A tool changer's lid has a 58 mm port that must stay covered against chips except during a tool change, and 200 covers are needed a year. The cover turns 1 mm above the lid on the shaft of a small air actuator, 92 mm from the port's centre, which gives 0.8 N m, swings 60° in 0.2 s and ends, above a 12 mm round shoulder, in a 6 x 10 mm flatted tongue 2.8 mm high, its long side square to the line to the port, with an M4 thread in its end. An inductive sensor 8 mm across, flush in the lid, 10 mm from the shaft toward the port and 59 mm to the side to which the cover swings, must see metal only when the port is open.

The shape is two circles joined by their tangents: 68 mm across over the port, 28 mm round the shaft. The larger one overlaps the port by 5 mm all round. The rectangular hole, 6.2 x 10.2 mm, lets the cover turn by 0.02 rad on the shaft, which is 1.8 mm at the port and so stays within that overlap.

After 60° the port is clear by about 25 mm. The widening arm then lies over the whole sensor face, and when shut it is far away from it, so no separate flag is needed.

I cut it by laser from 3 mm DC01 and coat it. Steel is a good target for an inductive sensor, and a flat plate needs no bend. It weighs 0.16 kg, and swinging it in 0.2 s takes about 0.1 N m of the actuator's 0.8. One M4 screw holds it down on the shaft, but not by its head alone: a button head is 7.6 mm across and would catch the plate by only 0.7 mm on each side of the 6.2 mm hole. A washer 12 mm across and 1 mm thick (ISO 7093, M4) goes under it and catches the plate by 2.9 mm, as the shaft's shoulder does from below. An M4 x 10 screw then still has 8.8 mm in the shaft.

CAD program (build123d, mm):

```python
"""Shutter."""

from build123d import *

TOOL_R = 130
PORT_D = 58
SHUTTER_X = 222
SHUTTER_T = 3
CUT = Mode.SUBTRACT


def outline(points, *holes):
    """A face through (x, y) or (x, y, corner radius), less the holes given in the same way."""
    with BuildSketch() as face:
        for corners, mode in ((points, Mode.ADD), *((h, CUT) for h in holes)):
            area = sum(a[0] * b[1] - a[1] * b[0] for a, b in zip(corners, [*corners[1:], corners[0]]))
            Polygon(*[p[:2] for p in (corners if area > 0 else corners[::-1])], align=None, mode=mode)
            for r in {p[2] for p in corners if len(p) > 2 and p[2]}:
                fillet([face.vertices().sort_by_distance((*p[:2], 0))[0] for p in corners if p[2:] == (r,)], r)
    return face.sketch


def rectangle(x0, x1, y0, y1, r=0):
    return [(x0, y0, r), (x1, y0, r), (x1, y1, r), (x0, y1, r)]


def prism(section, axis, start, end, mode=Mode.ADD):
    """Extrudes a section along an axis. It is drawn in (y, z) for x, in (x, z) for y and in (x, y) for z."""
    plane, way = {"x": (Plane.YZ.offset(start), (1, 0, 0)), "y": (Plane.XZ.offset(-start), (0, 1, 0)), "z": (Plane.XY.offset(start), (0, 0, 1))}[axis]
    extrude(plane * (outline(section) if isinstance(section, list) else section), end - start, dir=way, mode=mode)


with BuildPart() as shutter:
    with BuildSketch():
        Circle(14)
        with Locations((TOOL_R - SHUTTER_X, 0)):
            Circle(PORT_D / 2 + 5)
        make_hull()
    extrude(amount=SHUTTER_T)
    prism(rectangle(-3.1, 3.1, -5.1, 5.1), "z", 0, SHUTTER_T, CUT)  # for the shaft's tongue; a 12 mm washer covers it under the screw's head

result = shutter.part
```
